A geared servo nudges a floating mass sideways through a crank, and this pin links the crank to the bearing that pushes the mass.

- Crank: aluminium, 18 mm thick, with a through hole reamed to 10.00 mm. Its top face is the datum.
- Ball bearing: bore 12 mm, 6 mm wide, inner ring 15.8 mm outside. Its lower face sits 2 mm above the datum, and only the inner ring may be touched.
- Headroom ends 12 mm above the datum.
- The crank swings ±30° at a 60 mm throw. Peak torque is 36 N m, so the bearing sees up to 36 / (0.06 × cos 30°) = 700 N sideways.
- The pin mustn't work loose, and nothing can be reached once the mass is on.
- Dry, clean lab; 15 a year.

The pin has to stay put without a nut, because nobody can reach it later, so both ends are press fits. It is turned in one setting from 316 stainless, which keeps shank and seat concentric and needs no plating on the fits.

The shank is 10.04 mm, 0.04 mm over the crank's hole, and 16 mm long, with a 1 mm lead-in. A collar of 15 mm stops it on the crank's face. The collar is 2 mm thick, which sets the bearing's height, and narrower than the 15.8 mm inner ring, so it can't rub on the outer one. The seat is 12.006 mm, a light press for the bearing. It ends 10 mm above the crank, 2 mm short of the ceiling, and tapers over its last millimetre.

The load acts at mid-bearing, 5 mm above the crank: 700 N × 5 mm = 3.5 N m. On a 10 mm section that is about 35 MPa, far below the steel's yield.

The part in build123d (millimetres):

```python
"""Crank pin."""

from types import SimpleNamespace as Sizes
from build123d import *

CRANK = Sizes(throw=60, w=44, t=18, z=362, pin=12, shank=10)
SLIDER = Sizes(w=44, t=20, z=382, bearing=24, bearing_w=6, tight=0.02)
PROFILES = {}


def turned(corners, piece=None):
    """Revolves a half section of (radius, z) about z."""
    PROFILES[piece] = corners
    with BuildSketch(Plane.XZ, mode=Mode.PRIVATE) as half:
        Polygon(*corners, align=None)
    revolve(half.sketch, Axis.Z)


shank, seat, top = CRANK.shank / 2 + 0.02, CRANK.pin / 2 + 0.003, SLIDER.z - CRANK.z - CRANK.t
with BuildPart() as pin:
    turned([(0, -16), (shank - 0.4, -16), (shank, -15), (shank, 0), (7.5, 0), (7.5, top), (seat, top), (seat, top + 7), (seat - 0.6, top + 8), (0, top + 8)], "Crank pin")

result = pin.part
```
